A rover's 13 kg battery slides in and out on a tray, like a drawer.

Datum: the front faces of two stop posts, the centreline, and the tray's underside.

- Posts: inner faces 96 mm from the centreline, M6 threads at 106 mm and 30 mm up.
- Runners, from 20 to 384 mm behind the datum: grooves 5 mm high, flared over the last 10 mm at each end, floors 96 mm and lips 86 mm from the centreline.
- A wall stands 390 mm behind.
- Battery feet: M4 fixings 30 and 374 mm back, 60 mm each side.
- A 4 mm spring pin drops in at the right, 32 mm back and 92.5 mm out. It must stop the drawer 280 mm out.
- The box's opening is 236 mm wide and starts 1 mm below the tray. A fan hangs 70 mm above the datum level in front.
- It is pulled by a gloved hand.
- Two a year.

One 4 mm sheet, folded up at the front, is tray, stop and handle together. It is laser-cut 5052, left bare because sliding in the grooves would rub paint off. They leave it 1 mm of height to spare.

The floor is 191 mm wide, 0.5 mm clear of each groove's floor, and 384 mm long. Its rear corners are chamfered by 8 mm to find the way between the posts. Drawn out by 280 mm, the pack's middle hangs 108 mm ahead of the point where the grooves begin to carry, behind their flare. 13 x 9.81 x 0.108 = 13.8 N m, which gives about 28 MPa.

The front rises 64 mm, under the fan, with a 110 x 30 mm slot for a gloved hand. Ears reach out to 116 mm, inside the opening, with 6.6 mm holes for the post screws.

A notch 5.5 mm deep in the right edge lets the pin ride along, and its rear end stops the drawer. Four 4 mm holes take flush press-in studs for the battery's feet.

The model, in build123d:

```python
"""Battery tray. Its underside is z = 0 and the posts' front faces are at x = -392; x runs to the rear and y to the right.
The chamfers at its rear end lead it in between the posts. BATTERY_TRAY_Z and POST_SCREW_Z are heights above the ground."""

from build123d import *

CLEAR = {3: 3.4, 4: 4.5, 5: 5.5, 6: 6.6, 8: 9, 10: 11}  # clearance holes; a hole at the thread's own size is tapped
BATTERY_X = -190
BATTERY_STUDS = [(x, y) for x in (-172, 172) for y in (-60, 60)]
BATTERY_TRAY_X, BATTERY_TRAY_W, BATTERY_TRAY_T, BATTERY_TRAY_Z = (-392, -8), 191, 4, 188  # a drawer in the grooves of two runners
PULL, PULL_SLOT, PULL_SLOT_Z, EAR_H = (150, 64), (110, 30), 37, 26  # its upturned front is the handle, with an ear for each post
BATTERY_POST, BATTERY_POST_Y, POST_SCREW_Z = (20, 60), 106, 218  # the ears stop on the posts, and are screwed to them from the front
PLUNGER_AT, PLUNGER_PIN, DRAW = (-170, 92.5), 4, 280  # the pin rides in a notch of the tray, and stops it so far out until it is lifted


def middle(span):
    return (span[0] + span[1]) / 2


def extent(span):
    return span[1] - span[0]


def about(size, centre=0):
    return (centre - size / 2, centre + size / 2)


def block(x, y, z, corner=0, mode=Mode.ADD):
    """A block between three spans, its upright edges rounded by corner."""
    with BuildSketch(Plane.XY.offset(z[0])) as outline:
        with Locations((middle(x), middle(y))):
            RectangleRounded(extent(x), extent(y), corner) if corner else Rectangle(extent(x), extent(y))
    extrude(outline.sketch, amount=extent(z), mode=mode)


def rounds(d, places, z, plane=Plane.XY, mode=Mode.ADD):
    """Round bosses at places on a plane, over the span z along its normal."""
    with BuildSketch(plane.offset(z[0])) as outline:
        with Locations(*places):
            Circle(d / 2)
    extrude(outline.sketch, amount=extent(z), mode=mode)


def bores(d, places, z, plane=Plane.XY):
    rounds(d, places, z, plane, Mode.SUBTRACT)


def shifted(places, origin):
    return [(x + origin[0], y + origin[1]) for x, y in places]


SIDE_PLANE = Plane(origin=(0, 0, 0), x_dir=(1, 0, 0), z_dir=(0, -1, 0))  # (x, z), its normal toward -y
END_PLANE = Plane.YZ  # (y, z), its normal toward +x


def folded(corners, thickness, radius):
    """The section of a folded sheet, from the corners of its middle line."""
    with BuildSketch() as section:
        with BuildLine():
            FilletPolyline(*corners, radius=radius + thickness / 2)
        trace(line_width=thickness)
    return section.sketch.clean()


EAR_SCREWS = [(y, POST_SCREW_Z) for y in about(2 * BATTERY_POST_Y)]

(front, rear), t, edge = BATTERY_TRAY_X, BATTERY_TRAY_T, BATTERY_TRAY_W / 2
ear, (ear_low, ear_high) = BATTERY_POST_Y + BATTERY_POST[0] / 2, about(EAR_H, POST_SCREW_Z - BATTERY_TRAY_Z)
half = [(edge, 0), (edge, ear_low), (ear, ear_low), (ear, ear_high), (PULL[0] / 2 + 15, ear_high), (PULL[0] / 2, PULL[1])]
pin_x, pin_y = BATTERY_X + PLUNGER_AT[0], PLUNGER_AT[1]
with BuildPart() as tray:
    extrude(SIDE_PLANE * folded([(front - t / 2, PULL[1]), (front - t / 2, t / 2), (rear, t / 2)], t, t + 1), amount=ear, both=True)
    with BuildSketch(END_PLANE) as outline:
        Polygon(*half, *[(-y, z) for y, z in half[::-1]], align=None)
        fillet(outline.vertices().filter_by(lambda corner: corner.Y > 1), 3)
        with Locations((0, PULL_SLOT_Z)):
            SlotOverall(*PULL_SLOT, mode=Mode.SUBTRACT)
    extrude(amount=front - t, mode=Mode.INTERSECT)
    chamfer(tray.edges().filter_by(Axis.Z).group_by(Axis.X)[-1], 8)
    block((pin_x - PLUNGER_PIN, pin_x + DRAW + PLUNGER_PIN / 2), (pin_y - PLUNGER_PIN / 2 - 0.5, ear), (0, t), 0.5, Mode.SUBTRACT)
    bores(CLEAR[6], shifted(EAR_SCREWS, (0, -BATTERY_TRAY_Z)), (front - t, front), END_PLANE)
    bores(4, shifted(BATTERY_STUDS, (BATTERY_X, 0)), (0, t))  # plain, for flush clinch studs

result = tray.part
```
